This part shifts a pair of gears 29 mm up their shaft in an oil-wetted gearbox, at standstill, with about 100 N from a hand lever, and then rides in their groove at up to 1,391 rpm. From the gears' axis, x to the rear and y to the left, it slides on a 12 mm rod at x 55, y -70; the groove is 6 wide on a 48 mm waist, between a gear 148 mm across below it and one of 66 above. An 8 mm pin, pointing left from an arm whose face is at y -83 and ending at y -78.5, moves it while swinging between x 18 and 31, and along the rod there is room from 20.5 below the groove's middle to 14 above; 300 a year.

Bronze rubs well on steel, and the branching shape is cast in sand, then finished at the prongs, bore and slot. The web's underside, 0.2 above the large gear, the boss's ends, with 0.5 of room at each, and the back and front of the bar, which pass 1 mm from the large gear's teeth and 1 mm from the pin's arm, are machined too, as a sand casting can vary by that much. The prongs are 5.6 thick, which leaves 0.2 on each side in the groove. They end just past the gears' axis, so the fork slips on from the side.

Pin and prongs both push well away from the rod, which tends to tilt the fork and jam it. The boss therefore takes nearly all the room there is: from 20 below to 13.5 above the groove's middle.

The pin stands up to 37 mm in front of the rod, so a bar reaches forward from the boss with a slot 8.08 wide and 4 deep. The slot lets the pin run sideways as its arm swings, yet carries it up and down with almost no play. A thin web fills the corner between bar, boss and prongs and stiffens all three.

The model, in CadQuery:

```python
"""Third fork.

The origin is on the rod's axis, level with the groove's middle; x points to the rear, y to the left and z up.
"""

import math
import cadquery as cq

RUN = 0.04  # the rod is this much thinner than its bore; the slot has as much on each side of the pin
END_PLAY = 0.2
DRAFT = 1
GROOVE = 6
PRONG = 7
WAISTS = (31, 38, 48, 26)
FORK_RODS = [(198, -70), (55, -70)]
FORK_ROD = 12
FORK_BOSS = 12
THIRD_FORK_ENDS = (-20, 13.5)
ARM_PIN = 8


def heading(a, b):
    return math.degrees(math.atan2(b[1] - a[1], b[0] - a[0]))


def rectangle(left, right, half):
    """Closed outline between two x limits, with a half width in y."""
    return [(left, -half), (right, -half), (right, half), (left, half), (left, -half)]


rod, shaft, waist = FORK_RODS[1], (0, 0), WAISTS[2]
pad = rod[0]
low, high = THIRD_FORK_ENDS
reach, prong = math.dist(rod, shaft), waist / 2 + PRONG
shaft_x, shaft_y = shaft[0] - rod[0], shaft[1] - rod[1]

web = (
    cq.Sketch()
    .polygon([(2 - pad, -6), (0, -6), (shaft_x, shaft_y), (2 - pad, -6)])
    .push([cq.Location(cq.Vector(shaft_x, shaft_y, 0), cq.Vector(0, 0, 1), heading(rod, shaft))])
    .polygon(rectangle(-reach, 0, PRONG))
    .circle(prong)
    .circle(waist / 2 + 1, mode="s")
    .polygon(rectangle(2, prong, prong), mode="s")
    .reset()
    .clean()
)

arm = (
    cq.Workplane("XY")
    .moveTo(-pad, -FORK_BOSS)
    .lineTo(0, -FORK_BOSS)
    .lineTo(0, 1)
    .lineTo(-FORK_BOSS, 1)
    .lineTo(-FORK_BOSS, -5 + 5.5)
    .tangentArcPoint((-FORK_BOSS - 5.5, -5), relative=False)
    .lineTo(-pad, -5)
    .close()
    .extrude(10, taper=DRAFT)
)

square = (
    cq.Sketch()
    .rect(2 * FORK_BOSS, 2 * FORK_BOSS)
    .vertices(">Y")
    .fillet(FORK_BOSS - 1)
    .reset()
    .vertices("<Y")
    .fillet(2)
    .reset()
)
boss_low = cq.Workplane("XY").placeSketch(square).extrude(-low, taper=DRAFT).mirror("XY")
boss_high = cq.Workplane("XY").placeSketch(square).extrude(high, taper=DRAFT)

# Parted down the middle of the prongs
fork = (
    cq.Workplane("XY")
    .placeSketch(web)
    .extrude(GROOVE / 2 - END_PLAY, taper=DRAFT)
    .union(arm)
    .mirror("XY", union=True)
    .union(boss_low)
    .union(boss_high)
)

slot = cq.Workplane("XY", origin=(0, 2 - FORK_BOSS, 0)).box(2 * pad, 4, ARM_PIN + 2 * RUN)
bore = cq.Workplane("XY", origin=(0, 0, low)).circle(FORK_ROD / 2).extrude(high - low)

result = fork.cut(slot).cut(bore)
```
